Two of these tracks hang under the moving table of an air slide, one on each side of a fixed rail, with crossed rollers between. All sizes are from the line of roller centres, and lengths from the middle of the screw pattern.

- Rollers: 3 mm diameter, axes alternating at 45° up and down. The row runs between 75 mm forward and 75 mm rearward.
- The rail's flank is 0.6 mm away on the far side. A cage strip 0.8 mm thick runs midway between rail and track.
- The table's seat is 3 mm above, with five M3 threads at 34 mm pitch, 6.6 mm out.
- On one side the table's wall is 10.6 mm out and meets the seat in a milled inside corner. On the other side it is 10.9 mm out, and five M3 set screws through it, at roller height and in line with the seat's threads, press on the track's back to set the preload.
- The body below comes up to 3.5 mm under the line.
- A stop plate goes on each end, with one M2 screw at roller height, 4.6 mm out.
- The worst roller presses with 40 N plus 18 N preload.

Yearly quantity: 10,000, for both sides together.

Line contact from small rollers calls for a hard, ground track: O1 tool steel, milled from flat bar, hardened, and ground on seat, back and raceway.

The section is 10 x 6 mm. Its face stands 0.6 mm from the roller line, so the cage strip has 0.2 mm on each side, and its back reaches the wall on one side and the set screws on the other. Below, 0.5 mm remains to the body. The length of 156 mm covers the rollers' run with 3 mm to spare at each end.

The holes are symmetrical about the middle. Turned end for end, the same part serves the other side, so there is one part to make and stock.

Each M3 head sinks 3 mm into the underside, which leaves 3 mm to clamp. Between counterbore and raceway run-out 1.3 mm of steel remains. The four outer long edges have a 0.3 mm chamfer, because a sharp back edge would ride on the milled corner and tilt the track. Cones at the raceway's ends let the rollers in.

The part in CadQuery (millimetres):

```python
"""Guide. Origin: the middle of its raceway face. Turned end for end it serves the other side."""

import math
import cadquery as cq

PITCH = {2: 0.4, 3: 0.5, 4: 0.7, 5: 0.8, 8: 1}  # ISO metric coarse, but M8 x 1 is fine and not used here
CLEARANCE = {2: 2.2, 3: 3.4, 4: 4.5}
COUNTERBORE = {3: (6, 3.2), 4: (7.4, 4.2)}  # diameter and depth for ISO 4762 heads
DRILL_POINT = 140
MOUTH = 0.2  # chamfer at a tapped hole
BREAK = 0.3  # edge break and lead-in
ROLLER_D = 3
RACE_GAP = 1.2  # between rail and guide
PRELOAD = 0.001  # 18 N a roller: 40 N skids a row that has crept back to its place
ROOT_W, ROOT_DEEP = 0.8, 1.7  # run-out for the grinding wheel
RACE_MOUTH_D = ROLLER_D + 1  # lead-in at the raceways' ends
RAIL_L = 156
GUIDE_L, GUIDE_W, GUIDE_H = RAIL_L, 10, 6
GUIDE_RACE_Y = -RACE_GAP / 2 - PRELOAD  # middle of its vee, from that face
GUIDE_PITCH = 34
GUIDE_HOLE_X = [GUIDE_PITCH * k for k in range(-2, 3)]
GUIDE_HOLE_Y = 6  # from the raceway face
GUIDE_HEAD_DEEP = 3  # keeps the screws' tips 0.5 under the table's face
GUIDE_STOPPER_Y = 4  # its screw, from the raceway face
STOPPER_HOLE = (2, 4.7, 5.5)  # thread, its depth, depth of the tap drill's full diameter


def point_length(d):
    return d / 2 / math.tan(math.radians(DRILL_POINT / 2))


def end_room(y, steps):
    """A round room in the +X end face, through (diameter, x from that face)."""
    return (
        cq.Workplane("XY", origin=(GUIDE_L / 2, y, 0))
        .polyline([(x, d / 2) for d, x in steps])
        .close()
        .revolve(360, (0, 0), (1, 0))
    )


def tapped(hole, y):
    """What drill, countersink and tap take out of the +X end."""
    d, deep, drilled = hole
    core = d - PITCH[d]
    return end_room(y, [
        (0, 0),
        (d + 2 * MOUTH, 0),
        (d, -MOUTH),
        (d, -deep),
        (core, -deep),
        (core, -drilled),
        (0, -drilled - point_length(core)),
    ])


# A 90 degree vee about the rollers' line, with its run-out
vee = (
    cq.Workplane("YZ", origin=(0, GUIDE_RACE_Y, 0))
    .polygon(4, ROLLER_D * math.sqrt(2))
    .extrude(GUIDE_L / 2, both=True)
)
root = cq.Workplane("XY").box(GUIDE_L, 2 * ROOT_DEEP, ROOT_W)

guide = (
    cq.Workplane("XY")
    .box(GUIDE_L, GUIDE_W, GUIDE_H, centered=(True, False, True))
    .edges("|X")
    .chamfer(BREAK)
    .cut(vee)
    .cut(root)
    .copyWorkplane(cq.Workplane("XY", origin=(0, GUIDE_HOLE_Y, -GUIDE_H / 2)).transformed(rotate=(180, 0, 0)))
    .pushPoints([(x, 0) for x in GUIDE_HOLE_X])
    .cboreHole(CLEARANCE[3], COUNTERBORE[3][0], GUIDE_HEAD_DEEP)
)

stopper_hole = tapped(STOPPER_HOLE, GUIDE_STOPPER_Y)
race_mouth = end_room(GUIDE_RACE_Y, [(0, 0), (RACE_MOUTH_D, 0), (0, -RACE_MOUTH_D / 2)])
for room in (stopper_hole, race_mouth):
    guide = guide.cut(room).cut(room.mirror("YZ"))

result = guide
```
